Design the shaft of a 400 W servo motor. Taking the mounting face as zero and rearward as positive, a clamp coupling grips a plain 14 h6 end that starts at −30 mm. A bearing of 15 mm bore sits at 2 to 13 mm, a magnet core of 16 mm bore at 23 to 75 mm, and a bearing of 12 mm bore at 85.5 to 93.5 mm. Behind that, an encoder hub of 6 mm bore ends at 104.5 mm; an M3 × 8 screw with a 0.8 mm washer must draw it against the bearing's inner ring. The coupling loads the shaft with 245 N radially at −15 mm, 98 N axially both ways and 3.8 N·m at peak, at up to 4500 rpm. The rotor runs with 0.5 mm of air all round. 20,000 are made a year.

Core and rear bearing go on from behind and the front bearing from in front, so the steps fall both ways from a 19 mm collar between 13 and 23 mm. Each part stops on a shoulder.

I turn it from C45 bar, temper it to 35 HRC and grind coupling end, journals, core seat and stub between centres. Grinding needs room for the wheel, so every ground step has a relief 1 mm wide and 0.25 mm deep with R0.4 corners. The bearing journals are 0.01 mm over size and the core seat 0.03 mm, for press fits.

Strength is ample. At the relief behind the front bearing, 14.5 mm across, the bending moment is 5.1 N·m, or 17 MPa before the notch's effect. Between the bearings the shaft bows about 0.004 mm, little against 0.5 mm of air.

The rear journal ends at 93 mm and the stub at 104 mm, each 0.5 mm short. The screw therefore clamps hub and bearing ring, and never bottoms on the shaft. The M3 thread is 8 mm deep.

The model, in FreeCAD:

```python
"""Shaft."""

import math
import FreeCAD as App
import Part
from FreeCAD import Vector

SHAFT_D, SHAFT_OUT = 14, 30
DRAFT = 1
EDGE = 0.3  # lead-in chamfers
STACK_Z0, SHEET_T, LAYERS = 25, 0.5, 100
STACK = SHEET_T * LAYERS
STACK_Z1 = STACK_Z0 + STACK
CORE_BORE = 16
CORE_FIT = 0.03
COLLAR_H = 2
FRONT_SHOULDER_D, REAR_SHOULDER_D, STUB_D, STUB_PLAY, STUB_Z0, SHAFT_END = 19, 14.5, 6, 0.01, 93, 104
STUB_SCREW, STUB_THREAD, STUB_DRILL, STUB_DRILLED, STUB_CENTRE = 3, 8, 2.5, 10, 3.6  # M3 for the disc hub, in a centre hole
JOURNAL_Z0, RELIEF_W, RELIEF_H, RELIEF_R = -2, 1, 0.25, 0.4
CENTRE_D = 2.5  # centre holes for grinding
FRONT_BEARING = (15, 35, 11)
FRONT_BEARING_Z = 2
REAR_BEARING = (12, 28, 8)
REAR_BEARING_Z = 85.5
BEARING_FIT = 0.01  # with h5 on it, the seats are about k5


def slope(height, angle=DRAFT):
    return height * math.tan(math.radians(angle))


def section(points, rounded=(), radius=0):
    """A half section for a revolve about z, from (radius, z) points; those numbered in rounded get a fillet."""
    corners = [Vector(r, 0, z) for r, z in points]
    bends = []
    for k, corner in enumerate(corners):
        if k in rounded:
            back = (corners[k - 1] - corner).normalize()
            ahead = (corners[(k + 1) % len(corners)] - corner).normalize()
            half = back.getAngle(ahead) / 2
            reach = radius / math.tan(half)
            middle = corner + (back + ahead).normalize() * (radius / math.sin(half) - radius)
            bends.append((corner + back * reach, middle, corner + ahead * reach))
        else:
            bends.append((corner,))
    edges = []
    for k, bend in enumerate(bends):
        edges.append(Part.LineSegment(bends[k - 1][-1], bend[0]).toShape())
        if len(bend) == 3:
            edges.append(Part.Arc(*bend).toShape())
    return Part.Face(Part.Wire(edges))


COLLAR_Z = STACK_Z0 - COLLAR_H
SHAFT_STEPS = [(SHAFT_D, JOURNAL_Z0), (FRONT_BEARING[0] + BEARING_FIT, FRONT_BEARING_Z + FRONT_BEARING[2]), (FRONT_SHOULDER_D, COLLAR_Z), (CORE_BORE + CORE_FIT, STACK_Z1),
               (REAR_SHOULDER_D, REAR_BEARING_Z), (REAR_BEARING[0] + BEARING_FIT, STUB_Z0), (STUB_D - STUB_PLAY, SHAFT_END)]
SHAFT_SINK = CENTRE_D / 2 / math.tan(math.radians(30))


def shaft_profile(stock=0.0):
    """The shaft's outline as (radius, z), with stock on its ground steps. Each has a chamfer at its free end and a relief for the wheel at its shoulder."""
    points, start, crest = [], -SHAFT_OUT, max(SHAFT_STEPS)[1]
    ramp = RELIEF_W + 3 * (RELIEF_H + stock)
    for d, end in SHAFT_STEPS:
        r, root = d / 2 + stock, d / 2 - RELIEF_H
        if d in (FRONT_SHOULDER_D, REAR_SHOULDER_D):
            points += [(d / 2, start), (d / 2, end)]
        elif end < crest:
            points += [(d / 2 - EDGE, start), (r, start + EDGE + stock), (r, end - ramp), (root, end - RELIEF_W), (root, end)]
        else:
            points += [(root, start), (root, start + RELIEF_W), (r, start + ramp), (r, end - EDGE - stock), (d / 2 - EDGE, end)]
        start = end
    return points


profile = shaft_profile()
roots = [k + 2 for k, (r, z) in enumerate(profile) if any(level == z and other > r for other, level in profile)]  # the inside corners
thread, drill = STUB_SCREW / 2, STUB_DRILL / 2
points = [(0, SHAFT_SINK - SHAFT_OUT), (CENTRE_D / 2, -SHAFT_OUT), *profile, (STUB_CENTRE / 2, SHAFT_END), (thread, SHAFT_END - slope(STUB_CENTRE / 2 - thread, 60)),
          (thread, SHAFT_END - STUB_THREAD), (drill, SHAFT_END - STUB_THREAD), (drill, SHAFT_END - STUB_DRILLED), (0, SHAFT_END - STUB_DRILLED - slope(drill, 20))]
shaft = section(points, roots, RELIEF_R).revolve(Vector(0, 0, 0), Vector(0, 0, 1), 360)

result = shaft
Part.show(result)
```
